When a water gate is wound fully open, something on its lift screw must end the travel. That something is this part, one per gate, 200 a year.

- It sits on a vertical trapezoidal screw, 16 mm over its crests, which may be drilled at that place.
- From below, the flat top of a PVC bracket meets it. The bracket has a 20 mm bore round the screw, chamfered by 0.8 mm, and an air hole that begins 20.5 mm from the axis and must stay open.
- If wound on by hand, the bracket pushes up with 2,800 N. The part must not move along the screw.
- Bellows surround it, with 45 mm clear inside their folds.
- Greasy, damp air; the part is not reached again after assembly.

A plain ring does this, provided that it cannot creep. A clamping screw would hold by friction on thread crests only, so the ring is cross-drilled for a 4 mm spring pin through ring and screw. In double shear, about 15 mm² of pin carries 2,800 N at some 185 MPa, which spring steel bears.

The outside is 30 mm. Between the two chamfers it meets the bracket at radii of 10.8 to 14.5 mm, about 294 mm², so the PVC sees 9.5 MPa. It also stays 5.5 mm short of the air hole and 7.5 mm clear of the bellows.

At 12 high, the ring leaves 4 mm of metal above and below the pin. The bore is 16.1, to slide over the thread. It is turned from 303 bar, with 0.5 mm chamfers at both ends so that it does not cut into the bracket.

The model, in FreeCAD:

```python
"""Stop collar."""

import FreeCAD as App
import Part
from FreeCAD import Vector

LEAD_IN = 0.5
STOP_D, STOP_H, STOP_BORE = 30, 12, 16.1
COLLAR_PIN = (4, 28)

collar = Part.makeCylinder(STOP_D / 2, STOP_H)
collar = collar.cut(Part.makeCylinder(STOP_BORE / 2, STOP_H))
rims = [e for e in collar.Edges if isinstance(e.Curve, Part.Circle)]
collar = collar.makeChamfer(LEAD_IN, rims)

pin_hole = Part.makeCylinder(
    COLLAR_PIN[0] / 2, 2 * STOP_D, Vector(0, -STOP_D, STOP_H / 2), Vector(0, 1, 0)
)
collar = collar.cut(pin_hole)

result = collar
Part.show(result)
```
